- Case of a drone's slide-in battery, pulled and carried by one hand.
- Datum: centre of the outer face; y into the aircraft, x toward the bay's side wall.
- Contents: cells 49.5 wide, 142 long, 62.4 high, 1.09 kg, which need about a tenth of their height free for foam and swelling; a slim board beside them at z = −24. They enter from the inner end, which a separate cap closes at y = 154.5.
- Bay: 62 × 73 mm inside. Its side wall, 2.8 mm thick there, has a window from y = 30.5 to 39, 10 mm high, to latch into.
- A fixed rib in the bay, 3 mm thick, fills x = 27.5 to 31 at z = 22, from y = 4 inward.
- It must latch by itself and release with a thumb, hundreds of times.
- Outdoors; 200 a year.

A latch that lasts must bend gently, so I give it length. Its arm is rooted 80 mm behind the face, 24 mm wide and 2.9 mm thick. About 2 N on the tab sinks the barb 2.1 mm, and 1.8 frees it. The stress is only 2 N × 92 mm / 33.6 mm³ = 5.5 MPa. Printed in PA12, arm, case and handle are one piece.

The case is 61 × 72 mm with 1.6 mm walls and a 2.5 mm face. That leaves 3.2 mm for foam above and below the cells. The catch moves in an 8 mm deep pocket, walled off from the cells by 1.2 mm.

The barb is 1.8 mm high, square toward the face and ramped inward, so it clicks in by itself. The loop handle, 52 × 22 mm, sits 3.5 mm off centre to leave the tab its stroke. A lined groove, 5 mm wide and 3.5 deep, clears the bay's rib.

The model, in CadQuery:

```python
"""Pack case. y runs from the pack's face into the bay; the catch is on the +x side."""

import cadquery as cq

WALL = 1.6  # the case's four sides
PACK_W = 61
PACK_H = 72
PACK_L = 156.5
PACK_PLAY = 0.5
PACK_CAP = 2
HANDLE = (52, 22, 6)
CATCH_ROOT = 80
CATCH_BARB = 31
CATCH_W = 24
CATCH_T = 2.9
CATCH_TAB = 18
TAB_W = 8
BARB_H, CATCH_POCKET, LINER = 1.8, 8, 1.2
KEY_Z, KEY_W, KEY_H = 22, 3, 3  # a rib stops a pack that is upside down at the bay's mouth
PACK_END = 2.5


def block(xs, ys, zs):
    """A box between two values on each axis; a single number is a width about zero."""
    spans = [s if isinstance(s, tuple) else (-s / 2, s / 2) for s in (xs, ys, zs)]
    center = tuple((a + b) / 2 for a, b in spans)
    return cq.Workplane("XY", origin=center).box(*(b - a for a, b in spans))


def key_way(start, wall=0.0):
    """The groove for the bay's rib, or the ridge that lines it."""
    half = KEY_W / 2 + 2 * PACK_PLAY + wall
    return block((PACK_W / 2 - KEY_H - PACK_PLAY - wall, PACK_W / 2), (start - wall, PACK_L - PACK_CAP), (KEY_Z - half, KEY_Z + half))


side, (width, reach, thick) = PACK_W / 2, HANDLE

case = (
    block(PACK_W, (0, PACK_L - PACK_CAP), PACK_H)
    .edges("|Y").fillet(3)
    .faces("<Y").edges().chamfer(1)
)
cavity = block(PACK_W - 2 * WALL, (PACK_END, PACK_END + PACK_L), PACK_H - 2 * WALL).edges("|Y").fillet(1.5)

handle = (
    cq.Workplane("XY", origin=(-3.5, 0, 0))
    .polyline([
        (-width / 2, 0), (-width / 2, -reach), (width / 2, -reach), (width / 2, 0),
        (width / 2 - 5, 0), (width / 2 - 5, 5 - reach), (5 - width / 2, 5 - reach), (5 - width / 2, 0),
    ])
    .close()
    .extrude(thick / 2, both=True)
    .edges("|Z").filter(lambda e: e.Center().y < -1)
    .fillet(4)
)

# the catch: a spring arm with a ramped barb and a thumb tab
catch = (
    cq.Workplane("XY")
    .polyline([
        (side - 0.5, -CATCH_TAB), (side + 1.5, -CATCH_TAB), (side + 1.5, -6), (side, -3), (side, CATCH_BARB), (side + BARB_H, CATCH_BARB),
        (side + BARB_H, CATCH_BARB + 2), (side, CATCH_BARB + 7), (side, CATCH_ROOT), (side - CATCH_T, CATCH_ROOT), (side - CATCH_T, 10),
    ])
    .close()
    .extrude(TAB_W / 2, both=True)
)

result = (
    case.cut(cavity)
    .union(handle)
    .union(block((side - CATCH_POCKET - LINER, side), (PACK_END, CATCH_ROOT + 6), CATCH_W + 2 + 2 * LINER))  # the catch's pocket is walled off from the cells
    .cut(block((side - CATCH_POCKET, side), (0, CATCH_ROOT), CATCH_W + 2))
    .union(key_way(PACK_END, LINER))
    .cut(key_way(PACK_END))
    .union(catch)
    .union(block((side - CATCH_T, side), (10, CATCH_ROOT), CATCH_W))
)
```
